This gear passes a motor's torque to the hollow input sleeve of a robot's base reducer. Cables run up through the sleeve.

Axial places are measured upwards from the gear's lower face.

- Sleeve: 119.96 mm diameter, from 0 to 50 mm, with a parallel key 8 x 7 x 32 mm centred at 25 mm. Below 0 it is 130 mm in diameter, and the gear's lower face rests on this shoulder.
- Pinion: module 2.5, 26 teeth, 20°, teeth from 0 to 26 mm, axis 140 mm away.
- Support: ball bearing 150 x 190 x 20 mm, from 30 to 50 mm; its inner ring turns with the gear.
- Chamber: 350 mm diameter, ceiling at 30 mm; the reducer starts 5 mm below the datum.
- Torque 210 N m at peak, both ways; 900 rpm.
- Grease-filled, three shifts a day, low backlash.
- 400 a year.

A 140 mm centre distance at module 2.5 means 112 teeth in all, so the gear has 86. The tooth force is 210 N m / 0.1075 m = 1,950 N. Over a 24 mm face that is 1,950 / (24 × 2.5) = 33 MPa before the tooth-shape factor. Strength is ample; wear over three shifts is what calls for case-hardened 16MnCr5. The pinion is 2 mm wider, so the whole face stays in mesh.

The blank is turned, hobbed, broached, hardened and then ground. The bore is 120 mm, with a keyway right through for the broach.

A 162 mm hub reaches up to 30 mm and forms the bearing's shoulder. Above it the seat is ground to 150.01 mm, slightly tight because the inner ring turns. Over the keyway the seat still has 11.7 mm of wall. The key bears on the hub with 3.5 kN, about 49 MPa even if only 24 mm of its length carries.

The part in FreeCAD (millimetres):

```python
"""Centre gear. Its lower face, the datum of the axial places, lies at z = 292."""

import math
import FreeCAD as App
import Part
from FreeCAD import Vector

RING_FIT = 0.01
LEAD_IN = 0.5
KEY_8_W, KEY_8_H, KEY_8_SUNK = 8, 7, 4  # DIN 6885 A
B6830_BORE, B6830_WIDTH = 150, 20  # bearing
J1_MODULE = 2.5
J1_WHEEL = 86
J1_TEETH = (292, 316)
CENTRE_GEAR_BORE = 120
BACKLASH = 0.04
J1_ROOM_TOP = 322


def polar(r, angle, z):
    return Vector(r * math.cos(math.radians(angle)), r * math.sin(math.radians(angle)), z)


def tooth_angle(module, teeth, r, backlash=BACKLASH):
    """Half the angle that a 20 degree involute tooth takes at radius r."""
    pitch_r, pressure = module * teeth / 2, math.radians(20)
    roll = math.acos(min(1, pitch_r * math.cos(pressure) / r))
    return math.degrees((math.pi * module / 2 - backlash) / (2 * pitch_r) + math.tan(pressure) - pressure - math.tan(roll) + roll)


def gear_outline(module, teeth, z, dedendum=1.25, addendum=1):
    """The face of a gear whose root circle lies outside its base circle."""
    pitch_r, step = module * teeth / 2, 360 / teeth
    root, tip = pitch_r - dedendum * module, pitch_r + addendum * module
    radii = [root + (tip - root) * share for share in (0, 0.45, 1)]
    angles = [tooth_angle(module, teeth, r) for r in radii]
    edges = []
    for k in range(teeth):
        middle = k * step
        rise = [polar(r, middle - a, z) for r, a in zip(radii, angles)]
        fall = [polar(r, middle + a, z) for r, a in zip(radii, angles)]
        next_root = polar(root, middle + step - angles[0], z)
        edges += [
            Part.Arc(*rise).toShape(),
            Part.Arc(rise[-1], polar(tip, middle, z), fall[-1]).toShape(),
            Part.Arc(*reversed(fall)).toShape(),
            Part.LineSegment(fall[0], next_root).toShape(),
        ]
    return Part.Face(Part.Wire(edges))


bottom, teeth_top = J1_TEETH
top = J1_ROOM_TOP + B6830_WIDTH
gear = gear_outline(J1_MODULE, J1_WHEEL, bottom).extrude(Vector(0, 0, teeth_top - bottom))

# Shoulder and bearing seat, with a chamfer at the upper end
shoulder_r = 162 / 2
seat_r = (B6830_BORE + RING_FIT) / 2
profile = Part.makePolygon([
    Vector(0, 0, teeth_top),
    Vector(shoulder_r, 0, teeth_top),
    Vector(shoulder_r, 0, J1_ROOM_TOP),
    Vector(seat_r, 0, J1_ROOM_TOP),
    Vector(seat_r, 0, top - LEAD_IN),
    Vector(seat_r - LEAD_IN, 0, top),
    Vector(0, 0, top),
    Vector(0, 0, teeth_top),
])
shaft = Part.Face(profile).revolve(Vector(0, 0, 0), Vector(0, 0, 1), 360)
part = gear.fuse(shaft).removeSplitter()

# Bore, with a lead-in at its mouth
bore_r = CENTRE_GEAR_BORE / 2
part = part.cut(Part.makeCylinder(bore_r, top - bottom, Vector(0, 0, bottom)))
part = part.cut(Part.makeCone(bore_r + LEAD_IN, bore_r, LEAD_IN, Vector(0, 0, bottom)))

# The keyway of the hub, toward +x
keyway_top = bore_r + KEY_8_H - KEY_8_SUNK + 0.3
part = part.cut(Part.makeBox(keyway_top, KEY_8_W, top - bottom, Vector(0, -KEY_8_W / 2, bottom)))

result = part
Part.show(result)
```
